A patrol robot carries its camera head on a plate that stands above its deck plate, and two of these parts hold the plates apart. The lower plate's top and the upper plate's underside are 102 mm apart. Both plates are 6 mm thick, with a 9 mm clear hole on the part's axis. Between them the part passes through a slot 22 mm wide in a plastic roof.

A push on the head puts up to 50 N m of bending into the pair, so 25 N m into each. The part stands inside a closed cover, out of the rain. We need 240 a year.

The part is a spacer that has to resist bending, and the roof's slot limits it to less than 22 mm. I take 20 mm round bar in 6061-T6, which leaves 1 mm each side. At 25 N m the stress at the threaded end is 25,000 / 765 = 33 MPa, far below yield.

The ends matter more than the shank. They are faced square at 102 mm, so that the plates sit parallel and the whole 19 mm face inside the chamfer resists tipping. Each end has an M8 thread 18 mm deep. An M8 × 20 screw through a 6 mm plate uses 14 mm of it, 1.75 diameters, which suits aluminium.

The part is turned from bar, faced, drilled and tapped at both ends, with 0.5 mm chamfers. It needs no milling and no flats. Indoors the bare metal can stay uncoated.

CAD program (FreeCAD, mm):

```python
"""Neck column."""

import FreeCAD as App
import Part
from FreeCAD import Vector

WALL = 3
DECK_Z = 548
FOAM_GAP = 1
PLATE_T = 6
DECK_PLATE_Z, NECK_PLATE_Z = DECK_Z - WALL - FOAM_GAP - PLATE_T, 646
COLUMN_D = 20
COLUMN_L = NECK_PLATE_Z - DECK_PLATE_Z - PLATE_T
CHAMFER = 0.5
PITCH = {2.5: 0.45, 3: 0.5, 4: 0.7, 5: 0.8, 6: 1, 8: 1.25}
UP = Vector(0, 0, 1)
DOWN = Vector(0, 0, -1)


def holes(shape, spots, way, d, depth):
    for spot in spots:
        shape = shape.cut(Part.makeCylinder(d / 2, depth, spot, way))
    return shape


def drilled_depth(m, depth):
    return depth + 2 * PITCH[m]


def tapped(shape, spots, way, m, depth):
    """Blind threads, drilled two pitches deeper."""
    shape = holes(shape, spots, way, m, depth)
    return holes(shape, spots, way, m - PITCH[m], drilled_depth(m, depth))


m = 8
depth = 18

rod = Part.makeCylinder(COLUMN_D / 2, COLUMN_L)
rod = rod.makeChamfer(CHAMFER, [e for e in rod.Edges if isinstance(e.Curve, Part.Circle)])
rod = tapped(rod, [Vector(0, 0, 0)], UP, m, depth)
rod = tapped(rod, [Vector(0, 0, COLUMN_L)], DOWN, m, depth)

result = rod
Part.show(result)
```
